Satellite receivers on a farm drone stand on slim masts, away from the power leads. This part joins a mast to a flat shelf.

Heights are from the shelf's top face, on the mast's axis.
- The mast is a solid 6 mm rod, 150 mm long, with its lower end at 13 mm.
- The shelf has three 3.4 mm holes on a 14 mm radius, at 30°, 150° and 270°. A screwdriver or key comes from above.
- A 20 N knock may strike the receiver sideways, 176 mm up.
- The mast must not turn, since the receiver holds a compass, and it must be replaceable in a workshop.
- Rain, rinsing and chemical mist reach it.
- The need is 600 a year.

The knock gives 20 x 176 = 3,520 N mm at the shelf. The three screws form a triangle 21 mm deep, so a single screw sees about 170 N, which M3 carries easily.

I turn the foot from 6061 bar, then mill the base. The barrel is 16 mm across and 35 mm high, with a cone over its top 11 mm. A 6.1 mm bore takes 22 mm of the mast, over three and a half diameters, so the rod can't rock much in its 0.1 mm of play. The bore stops at 13 mm and sets the mast's height.

An M3 set screw, 19 mm up, bears on the rod. The wall there is about 5 mm, enough for a full-length thread. It stops the mast turning and releases it for repair.

The bore is a blind cup that faces the rain. Left open, it would keep water and spray in the narrow gap round the rod, where corrosion could lock in a mast that has to come out. A drain hole wouldn't empty so fine a gap. So I seal it at assembly: a 2 mm bead of neutral-cure silicone closes the mouth round the rod, and medium thread locker fills the set screw's thread. Both still come undone in a workshop: a knife cuts the bead, and a hot iron held on the screw softens the locker if the key won't turn it.

The base is 3 mm thick with three 9 mm lobes, which leave metal only where the screws are.

CAD program (build123d, mm):

```python
"""Mast foot."""

import math
from build123d import *

CLEAR = {3: 3.4, 4: 4.5, 5: 5.5}
MAST_D = 6
MAST_BORE = MAST_D + 0.1
FOOT_R, FOOT_LOBE, FOOT_T, FOOT_D, FOOT_H, FOOT_SEAT = 14, 9, 3, 16, 35, 13
FOOT_ANGLES = (30, 150, 270)
UP = (Align.CENTER, Align.CENTER, Align.MIN)


def sin(angle):
    return math.sin(math.radians(angle))


def cos(angle):
    return math.cos(math.radians(angle))


def tan(angle):
    return math.tan(math.radians(angle))


def polar(r, angle):
    return (r * cos(angle), r * sin(angle))


def facing(origin, way, x=None):
    """The place at origin whose z axis points that way."""
    return Plane(origin, x_dir=x, z_dir=way).location


def outline(points):
    """A polygon that faces up, whichever way its points run."""
    turn = sum(a[0] * b[1] - a[1] * b[0] for a, b in zip(points, [*points[1:], points[0]]))
    return Face(Wire.make_polygon(points if turn > 0 else points[::-1]))


def turned(points):
    """The section (radius, z) of a round piece."""
    return Plane.XZ * outline(points)


def drilled(d, depth):
    """The room that a twist drill leaves below z = 0."""
    return revolve(turned([(0, 1), (d / 2, 1), (d / 2, -depth), (0, -depth - d / 2 / tan(59))]), Axis.Z, mode=Mode.PRIVATE)


FOOT_SCREW = facing((0, 0, FOOT_SEAT + 6), (0, 1, 0))

r = FOOT_D / 2
with BuildPart() as foot:
    with BuildSketch() as shape:
        Circle(r + 1.5)
        for angle in FOOT_ANGLES:
            with Locations(polar(FOOT_R / 2, angle)):
                SlotCenterToCenter(FOOT_R, FOOT_LOBE, rotation=angle)
        fillet(shape.vertices().filter_by(lambda v: Vector(v).length < r + 2), 3.5)
    extrude(amount=FOOT_T)
    revolve(turned([(0, FOOT_T), (r, FOOT_T), (r, FOOT_H - 11), (r - 3, FOOT_H), (0, FOOT_H)]), Axis.Z)
    with Locations((0, 0, FOOT_H)):
        add(drilled(MAST_BORE, FOOT_H - FOOT_SEAT), mode=Mode.SUBTRACT)  # its mouth is sealed round the mast with silicone
    with Locations(*[polar(FOOT_R, a) for a in FOOT_ANGLES]):
        Cylinder(CLEAR[3] / 2, 3 * FOOT_T, mode=Mode.SUBTRACT)
    with Locations(FOOT_SCREW):
        Cylinder(3 / 2, FOOT_D, align=UP, mode=Mode.SUBTRACT)  # M3 set screw, sealed with thread locker

result = foot.part
```
